- Lower deck of a folding hexacopter frame: it carries six arms, two legs, a power board and a camera bracket.
- Datum: centre of the rotor circle; x left, y rear, mm. All places are mirrored in x.
- Arm screws, M4: (17, −113), (39.9, −136.8), (46, −86), (76.9, −74.4), (64, −46), (72.3, −14.1).
- Spacer screws, 3 mm: (20.5, −9.5), (50, −7), (42.9, 33.4), (43.5, 41.5), (40.6, 82.4), (39, 92), (31.5, 132.3).
- Leg screws, M3: (35.5, −8.5), (54.5, 18).
- Power board: 45 × 45 mm M3 pattern, centred at y = −42.5.
- Camera bracket, M2.5: (15.5, −21), (15.5, −91).
- A battery 45 mm wide passes up between the spacers, from y = 0 rearward.
- Loads: 240 N landing through the legs; 142 N down at a rear pivot.
- Outdoors, dry. 2,000 a year.

The legs push up near the middle while the load sits above, so this plate works in bending. I use 7075-T6, 1.5 mm thick, for its high yield strength. The landing stress is still to be tested.

It is routed from sheet: at 2,000 a year a blanking die for a 299 × 177 mm outline is hard to pay back.

Behind y = −6 the plate splits into two prongs that run under the side spacers. The mouth between them is 52 mm wide, 7 mm more than the battery, and open at the rear. The prongs give every side spacer a lower screw.

Arm holes are 4.2 mm with 0.3 mm lead-ins on both faces, because the screws must find them through a stack of parts. M3 and spacer holes are 3.2 mm, the bracket's 2.8 mm. Two windows lighten the belly between the power board's front and rear holes, and 6 mm holes pass wires.

The part in build123d (millimetres):

```python
"""Bottom plate."""

import math
from build123d import *

DIAGONAL = 550
BOTTOM_T = 1.5
PIVOTS = {"front": (17, -113), "middle": (46, -86), "rear": (64, -46)}
ROTOR_BEARINGS = {"front": -60, "middle": 0, "rear": 60}
LOCK_PITCH = 33  # pivot to lock screw
FLANK = [(41, -147.5, 3), (53, -135, 3), (39, -118.5, 7), (51, -97.5, 10), (89, -81, 3), (83.5, -63.5, 3), (75, -63.5, 1.5),
         (85.5, 10.5, 6), (48, 38.5, 18), (47, 64, 120), (42.5, 89.5, 20), (43, 112, 100)]
BAY_MOUTH = 26  # half the opening between the prongs
BOTTOM_OUTLINE = [(16, -162.5, 24), (26.5, -141, 2), (30, -141, 2), (40, -149, 3), *FLANK[1:], (34, 136.5, 3), (29, 136.5, 3), (BAY_MOUTH, 127, 10),
                  (BAY_MOUTH, 72.5, 1), (28.5, 72.5, 1.2), (28.5, 42.5, 1.2), (BAY_MOUTH, 42.5, 1), (BAY_MOUTH, -6, 3)]
BELLY_WINDOW = [(13.5, -51, 3), (43, -51, 3), (48.5, -23, 3), (13.5, -34, 3)]
BELLY_SLOT_Y, BELLY_SLOT = -91, (18, 4)
BOARD_PITCH = 45  # the standard 45 x 45 M3 pattern of flight controllers and power boards
POWER_BOARD_Y = -42.5  # middle of the power board's holes
BRACKET_HOLES = [(15.5, -21), (15.5, BELLY_SLOT_Y)]  # M2.5, for a camera bracket
WIRE_HOLE_D, WIRE_HOLES = 6, [(0, -40), (0, -142), (32, -105)]
LEAD_IN = 0.3  # on both mouths of the arm holes
M4_CLEAR, M3_CLEAR, M2_5_CLEAR = 4.2, 3.2, 2.8
WALL_SPAN = 41  # between the two screws of a spacer, here called a wall
SIDE_WALLS = [((50, -7), 100), ((43.5, 41.5), 94), ((39, 92), 100.5)]  # first screw and heading, left side
CROSS_WALL_Y = -9.5
LEG_SCREWS = [(35.5, -8.5), (54.5, 18)]


def polar(radius, angle, start=(0, 0)):
    return (start[0] + radius * math.cos(math.radians(angle)), start[1] + radius * math.sin(math.radians(angle)))


def both_sides(points):
    return [*points, *((-x, *rest) for x, *rest in reversed(points) if x)]


def heading(kind, side=1):
    (x0, y0), (x1, y1) = PIVOTS[kind], polar(DIAGONAL / 2, ROTOR_BEARINGS[kind])
    return math.degrees(math.atan2(y1 - y0, side * (x1 - x0)))


def wall_places():
    """Middle and heading of each wall."""
    left = [(*polar(WALL_SPAN / 2, angle, start), angle) for start, angle in SIDE_WALLS]
    return [*left, *((-x, y, -angle) for x, y, angle in left), (0, CROSS_WALL_Y, 0)]


WALL_HOLES = [polar(end * WALL_SPAN / 2, angle, (x, y)) for x, y, angle in wall_places() for end in (-1, 1)]
ARM_HOLES = both_sides([polar(along, heading(kind), pivot) for kind, pivot in PIVOTS.items() for along in (0, LOCK_PITCH)])


def rounded(corners):
    """A face inside corners (x, y, radius)."""
    with BuildSketch() as sketch:
        with BuildLine():
            FilletPolyline([corner[:2] for corner in corners], radius=[corner[2] for corner in corners], close=True)
        make_face()
    return sketch.sketch


def board_holes(y):
    return [(i * BOARD_PITCH / 2, y + k * BOARD_PITCH / 2) for i in (-1, 1) for k in (-1, 1)]


def bottom_plate_holes():
    return {M2_5_CLEAR: both_sides(BRACKET_HOLES), M3_CLEAR: WALL_HOLES + both_sides(LEG_SCREWS) + board_holes(POWER_BOARD_Y), M4_CLEAR: ARM_HOLES,
            WIRE_HOLE_D: both_sides(WIRE_HOLES)}


def arm_hole_mouths(plate):
    return plate.edges().filter_by(GeomType.CIRCLE).filter_by(lambda edge: math.isclose(edge.radius, M4_CLEAR / 2))


outline = rounded(both_sides(BOTTOM_OUTLINE))
windows = [rounded(BELLY_WINDOW), rounded(both_sides(BELLY_WINDOW)[4:])]
with BuildPart() as plate:
    with BuildSketch():
        add(outline)
        add(windows, mode=Mode.SUBTRACT)
        with Locations((0, BELLY_SLOT_Y)):
            SlotOverall(*BELLY_SLOT, mode=Mode.SUBTRACT)
    extrude(amount=BOTTOM_T)
    for d, places in bottom_plate_holes().items():
        with Locations(places):
            Hole(d / 2)
    chamfer(arm_hole_mouths(plate), LEAD_IN)

result = plate.part
```
